Behind the diamond blade of a stone saw, this part centres the blade and backs it against the clamp. From the blade's outer face (z 0, positive toward the motor): the blade has a 22.23 mm bore and a core 1.2 mm thick; the spindle's nose is 14 mm round with flats 11.9 mm apart, and a 19 mm collar stops the part at z 5.2; the outer flange presses on a ring from 28 to 36 mm across and has a recess 1.2 mm deep and at least 26 mm wide inside it. The clamp pulls with 5.7 kN, a pinched blade drags with 4 N m at up to 13,000 rpm, and stone grit gets everywhere. Screw heads leave a space 44 mm across, and 60,000 are wanted a year.

The blade must be gripped by two equal rings or the clamp will bend its thin core, so this face also bears only from 28 to 36 mm. This part's smallest face under the clamp is the one on the spindle's collar: about 120 mm² sees 5,700 / 120 = 48 MPa, and soft C10C is enough.

A 22.2 mm boss centres the blade with 0.03 mm of play. It stands 0.8 mm past the blade, into the outer flange's 1.2 mm recess, so the two flanges never touch. Round the boss's foot the face is sunk 0.5 mm, to keep a burr at the blade's bore from tilting it. The boss runs straight down to the sunk floor at z 1.7, because the bore's edge is only 0.015 mm out from it: a 45° slope there would be just 0.015 mm deep, and a burr would ride on it. The corner is drawn sharp and may have a radius of at most 0.2 mm, which leaves a burr at least 0.3 mm of room.

The hole has two flats 12 mm apart, so the spindle drives the flange positively.

Volume favours cold heading, with the hole pierced. The boss and both faces are then ground, because they decide how true the blade runs.

The part in FreeCAD (millimetres):

```python
"""Inner flange."""

import FreeCAD as App
import Part
from FreeCAD import Vector

CORE_T = 1.2
FLANGE_R = 18
RECESS_R = 14
ARBOR_R = 11.1
COLLAR_Z = 5.2
INNER_FLANGE = [(0, -0.8), (ARBOR_R - 0.4, -0.8), (ARBOR_R, -0.4), (ARBOR_R, CORE_T + 0.5), (RECESS_R - 0.5, CORE_T + 0.5),  # corner radius at the boss's foot: 0.2 at most
                (RECESS_R, CORE_T), (FLANGE_R, CORE_T), (FLANGE_R, COLLAR_Z - 0.8), (FLANGE_R - 0.8, COLLAR_Z), (0, COLLAR_Z)]
NOSE_D = 14
NOSE_FLATS = 12


def turned(*points):
    """Round about Z, from the (radius, z) corners of its section."""
    corners = [Vector(r, 0, z) for r, z in points]
    section = Part.Face(Part.makePolygon(corners + corners[:1]))
    return section.revolve(Vector(0, 0, 0), Vector(0, 0, 1), 360)


def double_d(height, z):
    nose = Part.makeCylinder(NOSE_D / 2, height, Vector(0, 0, z))
    flats = Part.makeBox(NOSE_FLATS, 20, height, Vector(-NOSE_FLATS / 2, -10, z))
    return nose.common(flats)


result = turned(*INNER_FLANGE).cut(double_d(24, -12))
Part.show(result)
```
